A pair of lifting arms swings 22° on two stub pins, one each side. This part is the hub that joins one side's arm plates to the cross tube and houses the pivot bush. All distances are from its inner end; the hub ends at 351 mm.

Inner end: joined for good to a steel cross tube of 160 mm outside diameter and 20 mm wall. Arm plates: two, each 30 mm thick, at 10 to 40 mm and 210 to 240 mm, also joined for good; their holes will be cut to suit.

Outer end: a bronze bush, 120.09 mm outside, pressed in over 132 mm, with a 150 mm collar that stays outside. The bush has a grease groove and hole 295 mm from the inner end. An M8 × 1 union for a grease line must feed it. The 99.9 mm pin ends within the bush.

Radial load is 35 kN. Scale and dust are everywhere. Twelve a year.

Since the hub is welded at three places, it is turned from S355 hollow bar. The load is mild: 35 kN on a 100 mm pin over 132 mm is 2.7 MPa in the bush. Wall thickness is therefore settled by the welds and the grease thread.

An outside diameter of 180 mm leaves 30 mm of wall round the bush. That takes the M8 × 1 thread 10 mm deep, with a 7 mm way on to the bush. At the inner end the same diameter stands 10 mm proud of the cross tube all round, which gives a ledge for the fillet weld.

The seat is bored to 120 mm, so the bush goes in with 0.09 mm of interference. The outer arm plate is welded on over the seat's inner end, and the shrinkage of its welds would spoil that fit. The seat is therefore turned to 118 mm at first, and bored to 120 mm, in line with the other hub's, once the arms are welded. It is 135 mm deep, 3 mm more than the bush needs, so the collar always comes to rest on the end face. Behind it the bore narrows to 110 mm. The outside is one plain cylinder, and both arm plates slide on from the end.

CAD program (CadQuery, mm):

```python
"""Arm hub."""

import cadquery as cq

NIPPLE_D = 8
NIPPLE_DEPTH = 10
GREASE_WAY = 7
ARM_HUB_D = 180
ARM_HUB_X = (260, 611)
PIVOT_BUSH = (120, 140, 8)
HUB_GREASE_X = 555

length = ARM_HUB_X[1] - ARM_HUB_X[0]
seat = length - PIVOT_BUSH[1] + PIVOT_BUSH[2]

hub = (
    cq.Workplane("XZ")
    .polyline([
        (110 / 2, 0),
        (ARM_HUB_D / 2 - 1, 0),
        (ARM_HUB_D / 2, 1),
        (ARM_HUB_D / 2, length - 2),
        (ARM_HUB_D / 2 - 2, length),
        (PIVOT_BUSH[0] / 2 + 1, length),
        (PIVOT_BUSH[0] / 2, length - 1),
        (PIVOT_BUSH[0] / 2, seat - 3),
        (110 / 2, seat - 3),
    ])
    .close()
    .revolve(360, (0, 0), (0, 1))
)

result = (
    hub.copyWorkplane(cq.Workplane("YZ", origin=(ARM_HUB_D / 2, 0, 0)))
    .pushPoints([(0, HUB_GREASE_X - ARM_HUB_X[0])])
    .cboreHole(GREASE_WAY, NIPPLE_D, NIPPLE_DEPTH, depth=ARM_HUB_D / 4)
)
```
